Close the front of a 26 mm air cylinder and guide its 6.3 mm rod. All depths run back from the cylinder's front face.

The seat is 27.2 across and 2 deep, then the 26 bore begins. Two plates lie across the front face, 10.5 mm and more from the axis on either side, and can hold the part in. They must not be clamped against it. Air enters through the bore wall at 11.5 and has to reach the piston. A 16 mm rubber cushion on the piston must land on this part at 15.

The rod runs in a bronze bush, 10.05 across and 4.5 long. At the back of the stroke a 6.8 mm square neck on the rod's front end comes in to a depth of 6.3. Seals are O-rings: 22.5 x 2 outside, 6 x 1.5 on the rod.

Pressure is 6 bar, about 300 N forward. Make 1,200 a year.

The plates can do the holding, so a flange is enough: 27.08 across and 1.8 thick in a seat of 2. The 0.2 of end play keeps the plates from clamping it, and the air pushes it against them.

It is turned from 6061-T6 bar. The load is only 300 N, and the rod never touches the aluminium.

The bush sits at the bottom of a 10 mm hole 11 deep, from 6.5 to 11. The square neck then has the open front of that hole to itself. The rod seal has its own groove behind the bush, at 12 to 14, where it can be picked out from the rear. At 8.8 across, the groove squeezes the 1.5 cord by 17 per cent.

Outside, the sealing land ends at 8.5. Behind it the nose drops to 21, so air arriving at 11.5 flows round it to the piston. The nose ends at 15, where the cushion lands.

The part in CadQuery (millimetres):

```python
"""Gland."""

import cadquery as cq

EDGE = 0.4  # broken edges
BORE = 26
SEAT_D, SEAT_L = 27.2, 2  # for the gland's flange
GROOVE_D = 22.6
GROOVE_W = 2.5
GLAND_L, GLAND_PLAY, GLAND_GROOVE_AT, GLAND_LAND = 15, 0.06, 4.2, 8.5
GLAND_NOSE_D, GLAND_LIP_D = 21, 6.6
GLAND_END_PLAY = 0.2  # the side plates trap the flange without clamping it, and the air holds it against them
BUSH_D = 10
BUSH_DEPTH = 11
ROD_GROOVE_D = 8.8
ROD_GROOVE_W = 2
ROD_GROOVE_AT = 12  # a groove of its own behind the bush, from which the rod seal is picked out


def turned(points):
    """A solid of revolution through (place along the axis, diameter)."""
    return (
        cq.Workplane("XZ")
        .polyline([(a, d / 2) for a, d in points])
        .close()
        .revolve(360, (0, 0, 0), (1, 0, 0))
    )


def gland_outside():
    """From the nose to the flange, as (x, diameter), without the ring's groove."""
    land, flange, shoulder = BORE - GLAND_PLAY, SEAT_D - 2 * GLAND_PLAY, GLAND_END_PLAY - SEAT_L
    return [(-GLAND_L, GLAND_NOSE_D - 2 * EDGE), (EDGE - GLAND_L, GLAND_NOSE_D), (-GLAND_LAND, GLAND_NOSE_D), (-GLAND_LAND, land - 2 * EDGE),
            (EDGE - GLAND_LAND, land), (shoulder, land), (shoulder, flange), (0, flange)]


def gland_inside():
    """From the front: the bush's seat, down to its shoulder."""
    return [(0, BUSH_D + 2 * EDGE), (-EDGE, BUSH_D), (-BUSH_DEPTH, BUSH_D), (-BUSH_DEPTH, GLAND_LIP_D)]


def ring_groove(x):
    """The outside groove of a 22.5 x 2 O-ring, behind x."""
    return turned([(x, GROOVE_D), (x, SEAT_D), (x - GROOVE_W, SEAT_D), (x - GROOVE_W, GROOVE_D)])


def rod_groove(x):
    """The inside groove of a 6 x 1.5 O-ring on the rod, behind x."""
    return turned([(x, 0), (x, ROD_GROOVE_D), (x - ROD_GROOVE_W, ROD_GROOVE_D), (x - ROD_GROOVE_W, 0)])


gland = (
    turned([*gland_outside(), *gland_inside(), (-GLAND_L, GLAND_LIP_D)])
    .cut(ring_groove(-GLAND_GROOVE_AT))
    .cut(rod_groove(-ROD_GROOVE_AT))
)

result = gland
```
